At the tip of a robot's wrist this piece joins a small servo motor, a flat strain wave reducer and the wrist's nose on one axis, and it keeps the reducer's grease out of the motor, whose 8 mm shaft turns at up to 4,350 rpm. The nose has a 56 mm bore, a face 74 mm across and eight M3 threads on a 66 mm circle; the reducer has a 74 mm flange with eight matching holes and a boss at its back, 48 mm across and 2 mm high. The motor has a 30 mm pilot 2.5 mm high, two holes for M4 screws on a 46 mm circle and a shaft 25 mm long, which must reach at least 8 mm past the reducer's seat. Up to 23 N m passes from reducer to nose, coolant splashes the rim, and 300 are needed a year.

Three pilots have to share one axis, so this is a turned piece. I take 6061-T6 to keep the wrist light, and paint only the rim. The spigot has just 0.02 mm of play in the nose, less than a coat of paint takes up, so the spigot, bores, threads and both clamped faces are masked and stay bare.

A 4.5 mm spigot fits the nose's 56 mm bore, and its end carries the motor in a 30 mm bore. The disc beyond is 74 mm across and 12 mm thick. That thickness is a stack: 7 mm for an 8 x 22 x 7 shaft seal, 2.8 mm of metal behind it, and a 2.2 mm recess for the reducer's boss. The motor's shaft then reaches 25 - 4.5 - 12 = 8.5 mm past the reducer's seat.

Eight 3.4 mm holes go right through, so one set of M3 x 25 screws clamps reducer and adapter to the nose with 6 mm of thread. The motor's two M4 threads are blind and end 3.2 mm short of the recess, so grease can't creep along them.

The model, in OpenSCAD:

```openscad
// Twist adapter.

$fn = 180;
eps = 0.01;

LEAD_IN = 0.5;  // chamfer at seats and spigots
FIT = 0.02;     // taken off a spigot's diameter

// M3 clearance holes and M4 threads
CLEAR_3 = 3.4;
PITCH_4 = 0.7;

// AC servo motor, 100 W
MOTOR_PILOT = 30;
MOTOR_PCD = 46;
MOTOR_SCREW = 4;

// Strain wave unit
TWIST_PCD = 66;
TWIST_SCREWS = 8;
TWIST_BACK_D = 48;

NOSE_R = 37;
NOSE_BORE = 56;
ADAPTER_T = 12;
ADAPTER_SPIGOT = 4.5;
SEAL_D = 22;
SEAL_H = 7;
SEAL_LIP_D = 16;   // opening above the seal
BACK_DEPTH = 2.2;  // recess for the back of the wave unit

spigot_r = (NOSE_BORE - FIT) / 2;
back_z = ADAPTER_T - BACK_DEPTH;

// n children on a pitch circle
module circle_of(n, pcd, start = 0)
    for (k = [0 : n - 1])
        rotate(start + 360 * k / n)
            translate([pcd / 2, 0])
                children();

// A zero mark: a notch 1 deep in a rim, cut at the radius r.
module nick(level, r, angle, length = 6)
    rotate(angle)
        translate([r, 0, level - length])
            cylinder(d = 4, h = length + eps);

// Threads are plain, with three pitches of tap drill beyond.
module tap(d, pitch, depth) {
    translate([0, 0, -eps])
        cylinder(d = d, h = depth + eps);
    translate([0, 0, -eps])
        cylinder(d = d - pitch, h = depth + 3 * pitch + eps);
}

// Half section (r, z), with every outer corner chamfered.
module section()
    polygon([
        // outside
        [spigot_r - LEAD_IN, -ADAPTER_SPIGOT],
        [spigot_r, -ADAPTER_SPIGOT + LEAD_IN],
        [spigot_r, 0],
        [NOSE_R - LEAD_IN, 0],
        [NOSE_R, LEAD_IN],
        [NOSE_R, ADAPTER_T - LEAD_IN],
        [NOSE_R - LEAD_IN, ADAPTER_T],
        // bore, from the top down
        [TWIST_BACK_D / 2 + LEAD_IN, ADAPTER_T],
        [TWIST_BACK_D / 2, ADAPTER_T - LEAD_IN],
        [TWIST_BACK_D / 2, back_z],
        [SEAL_LIP_D / 2 + LEAD_IN, back_z],
        [SEAL_LIP_D / 2, back_z - LEAD_IN],
        [SEAL_LIP_D / 2, SEAL_H + LEAD_IN],
        [SEAL_LIP_D / 2 + LEAD_IN, SEAL_H],
        [SEAL_D / 2, SEAL_H],
        [SEAL_D / 2, LEAD_IN],
        [SEAL_D / 2 + LEAD_IN, 0],
        [MOTOR_PILOT / 2, 0],
        [MOTOR_PILOT / 2, -ADAPTER_SPIGOT + LEAD_IN],
        [MOTOR_PILOT / 2 + LEAD_IN, -ADAPTER_SPIGOT]
    ]);

difference() {
    rotate_extrude()
        section();

    // through
    circle_of(TWIST_SCREWS, TWIST_PCD, 22.5)
        translate([0, 0, -1])
            cylinder(d = CLEAR_3, h = ADAPTER_T + 2);

    // mark
    nick(ADAPTER_T, NOSE_R + 1, -90);

    // motor
    circle_of(2, MOTOR_PCD, 45)
        translate([0, 0, -ADAPTER_SPIGOT])
            tap(MOTOR_SCREW, PITCH_4, 9);
}
```
